In a motor's holding brake, a friction disc must turn with the shaft yet slide along it. This hub joins the two. Distances run from the shaft's shoulder toward the brake.

- Shaft: 17.03 mm, from 0 to 11.5, with a key 5 wide whose top lies 10.5 from the axis.
- Disc: square hole, 25.15 across flats at its tightest, corners rounded to 32.6 across. Its full-size length runs from about 4.9 to 11.1, and it slides by a few tenths of a millimetre.
- The disc is put on from the far end.
- A sliding plate with a 20 mm bore starts at 11.5 and must not be touched.
- Torque: up to 6.4 N m, both ways.
- Speed: up to 6,000 rpm.
- Needed: 20,000 a year.

A square with a keyed bore has the same section along its whole length, so it can be pressed from steel powder and sintered at this volume. Only the bore is ground, to 17 mm, for a press fit of 0.03 mm.

The square is 25 mm across flats with corners cut to 32 mm, which leaves the disc 0.15 mm of play to slide. The keyway points at a corner: at least 3.1 mm of metal remains round it, against 1.7 mm if it faced a flat.

At 10.5 mm long the hub stops 1 mm short of the sliding plate and engages the disc fully over about 5 mm. The flats then press with roughly 10 MPa at 6.4 N m. The far end has a 0.5 mm lead-in for the disc, which ends in a small flat so the punch has no feather edge.

The part in CadQuery (millimetres):

```python
"""Brake hub."""

import cadquery as cq

LEAD_IN = 0.5
HUB_Z, HUB_L, HUB_BORE = 62, 10.5, 17
HUB_KEY = (5, 10, 3, HUB_Z + HUB_L / 2)
HUB_SQUARE = 25
HUB_CORNERS = 32
HUB_KEYWAY_TO = 10.8


def hub_square(play):
    return (
        cq.Sketch()
        .rect(HUB_SQUARE + play, HUB_SQUARE + play)
        .circle(HUB_CORNERS / 2 + 2 * play, mode="i")
    )


def keyed_bore(d):
    keyway = cq.Workplane("XY").box(
        HUB_KEY[0] + 0.05, HUB_KEYWAY_TO, HUB_L, centered=(True, False, False)
    )
    return cq.Workplane("XY").circle(d / 2).extrude(HUB_L).union(keyway)


# the lead-in ends in a flat, for the punch
lead_in = (
    cq.Workplane("XY", origin=(0, 0, HUB_L - LEAD_IN))
    .placeSketch(hub_square(-0.4))
    .extrude(LEAD_IN, taper=45)
)

hub = (
    cq.Workplane("XY")
    .placeSketch(hub_square(0))
    .extrude(HUB_L - LEAD_IN)
    .union(lead_in)
    .rotate((0, 0, 0), (0, 0, 1), 45)
    .cut(keyed_bore(HUB_BORE))
)

result = hub
```
